Behind this cover a vacuum pump runs warm in a machine's base. Datum: mid-width, halfway up the posts; x right as seen from behind, z up, in mm.
- Frame: x -640 to 640, z -255 to 261. Posts, 75 wide, at x 0 and ±602.5, with M5 threads at z ±140.
- Fan, 4.2 kg, 400 V three-phase, on the outside at (-300, 0): cut-out 292 square, M4 screws from inside on 307 x 280.
- Pump: x -190 to 560. The fan's air must pass it.
- Let 400 m³/h out at 30 Pa or less, together with 168 cm² of openings at the base's front.
- Exhaust flange, 55 across, stands out at (370, 45); the cover is drawn off over it.
- Keep fingers out.
- Ten a year.

The cover has to hold a fan and let part of its air out again. It is a flat DC01 sheet, 1280 x 516 x 1.5 mm, laser-cut with all its openings and powder-coated. Three posts back it, so it has no folds.

The front openings alone would need about 73 Pa. I add 24 slots of 60 x 7 mm, or 98 cm², which makes 266 cm² in all. The air then leaves at 400 / 3600 / 0.0266 = 4.2 m/s. With a flow factor of 0.6 that takes 0.6 x (4.2 / 0.6)² = 29 Pa.

The slots lie at x 70 to 274, across the middle post from the fan, so the air meets the pump on its way. At 7 mm they are too narrow for a finger.

The exhaust hole is 60 mm wide and clears the 55 mm flange by 2.5 mm all round. Six 5.5 mm holes take the M5 screws.

The cover carries a 400 V fan, and the powder coat insulates it from the posts: held by its screws alone, it could turn live from one loose fan wire. So an M6 earth stud is welded on inside at (-90, 100), between the fan and the middle post, and kept free of paint. I ask the wiring's designer for a 4 mm² green-yellow lead from it to the frame's earth, long enough to stay on while the cover is drawn off.

The model, in CadQuery:

```python
"""Rear panel, drawn flat from the brief's datum: y here is the brief's z, and z points out to the rear."""

import cadquery as cq


def corners(w, h, about=(0, 0)):
    return [(about[0] + i * w / 2, about[1] + j * h / 2) for i in SIDES for j in SIDES]


SIDES = (-1, 1)
SHEET = 1.5  # covers and skins
CLEAR = {3: 3.4, 4: 4.5, 5: 5.5, 6: 6.6, 8: 9, 10: 11, 12: 14, 20: 22}
BASE_W = 1280
DECK_Z = 616
TUBE = 75
SILL_Z = 100
DECK_T = 6
RAIL_Z = DECK_Z - DECK_T - TUBE  # underside of the top rails
EDGE_X = (BASE_W - TUBE) / 2
FRAME_ZS = (SILL_Z + TUBE / 2, RAIL_Z + TUBE / 2)
BAY_Z = sum(FRAME_ZS) / 2  # halfway up the posts
REAR_SCREW_ZS = (-140, 140)
GRILLE_PITCH = 72
RISER_X = -470
PUMP_INLET = -285
PUMP_EXHAUST = -185
PUMP_X = RISER_X - PUMP_INLET
BASE_FAN_AT, BASE_FAN_CUT = (-300, 0), 292  # mostly past the pump's left end
BASE_FAN_SCREWS = corners(307, 280, BASE_FAN_AT)
EXHAUST_Z = 400
EARTH_STUD_AT = (-90, 100)  # inside, between the fan and the middle post; kept free of paint
STUD_D, STUD_END, STUD_FLANGE_D, STUD_FLANGE = 6, 18, 13, 2  # M6 weld stud: thread and its reach from the sheet, flange and its thickness

result = (
    cq.Workplane("XY")
    .moveTo(0, (SILL_Z + DECK_Z) / 2 - BAY_Z)
    .rect(BASE_W, DECK_Z - SILL_Z)
    .extrude(SHEET)
    .faces(">Z")
    .workplane(origin=(0, 0, 0))
    .pushPoints([(x, z) for x in (-EDGE_X, 0, EDGE_X) for z in REAR_SCREW_ZS])
    .hole(CLEAR[5])
    .pushPoints([(-PUMP_X - PUMP_EXHAUST, EXHAUST_Z - BAY_Z)])
    .hole(60)
    .pushPoints([BASE_FAN_AT])
    .rect(BASE_FAN_CUT, BASE_FAN_CUT)
    .cutThruAll()
    .pushPoints(BASE_FAN_SCREWS)
    .hole(CLEAR[4])
    .pushPoints([(100 + GRILLE_PITCH * i, 20 * j - 60) for i in range(3) for j in range(8)])
    .slot2D(60, 7)
    .cutThruAll()
    .union(cq.Workplane("XY", origin=(*EARTH_STUD_AT, 0)).circle(STUD_FLANGE_D / 2).extrude(-STUD_FLANGE))
    .union(cq.Workplane("XY", origin=(*EARTH_STUD_AT, 0)).circle(STUD_D / 2).extrude(-STUD_END))
)
```
